The inner end of a toy gearbox's output shaft needs a bearing in a thin steel plate. Measure z from the plate's gear-side face, positive toward the gears.
- Plate: z -1.2 to 0, hole 9.94.
- Shaft tip: diameter 4, from z -2.5 to a shoulder at z 1.2.
- Sideways load about 25 N at 320 rpm, and up to 80 N for a moment when the drive is blocked.
- The shaft may touch with its shoulder, but must not push the bearing out of the plate.
- It goes in from the gear side, by hand press, and stays in without a further part.
- Room behind the plate: to z -6.
- Greased at assembly, never again. 40,000 a year.

Acetal runs well on steel with a single greasing, and a moulding can include its own catch. The body is 10 mm across, 0.06 over the hole. Just behind the plate a barb stands 0.15 a side proud, snaps through and holds the bush. On the gear side a flange 12 across and 1 thick stops it, and faces the shaft's shoulder with 0.2 of play.

The plate alone would give 1.2 mm of bearing, and 80 N on 4 x 1.2 mm is 17 MPa. So the bush reaches 4 mm behind the plate's gear-side face, and about 3.2 mm of the tip bears: 80 / (4 x 3.2) = 6 MPa at worst, 2 MPa in running. The bore is 4.2.

The far end is closed but for a 2 mm hole, and stays 0.4 clear of the tip. Two jaws in the mould form the neck behind the barb.

CAD program (build123d, mm):

```python
"""Cap bush. Carries the tip of the output shaft; a barb behind the plate keeps it in."""

from build123d import *

PLAY = 0.2  # of a moulded piece on its pin, and at each of its ends
PLATE_T = 1.2
BUSH_FLANGE = 1.0
CAP_BUSH_D = 10.0
SHAFT_TIP_D = 4.0


def outline(points, plane=Plane.XY):
    """A polygon; a third number rounds that corner."""
    with BuildSketch(plane) as sketch:
        with BuildLine():
            Polyline(*(point[:2] for point in points), close=True)
        make_face()
        for x, y, radius in (point for point in points if len(point) == 3):
            fillet(sketch.vertices().sort_by_distance((x, y, 0))[0], radius)
    return sketch.sketch


def spun(points):
    """A half section as (radius, z), to revolve about z."""
    return outline(points, Plane.XZ)


def turned(profile):
    with BuildPart() as piece:
        revolve(spun(profile), Axis.Z)
    return piece.part


r, bore, barb = CAP_BUSH_D / 2, (SHAFT_TIP_D + PLAY) / 2, -PLATE_T - 0.1

result = turned([(1, -4), (r - 0.3, -4), (r + 0.15, barb - 0.5), (r + 0.15, barb - 0.2), (r, barb), (r, 0), (r + 1, 0), (r + 1, BUSH_FLANGE), (bore, BUSH_FLANGE), (bore, -2.9), (1, -2.9)])
```
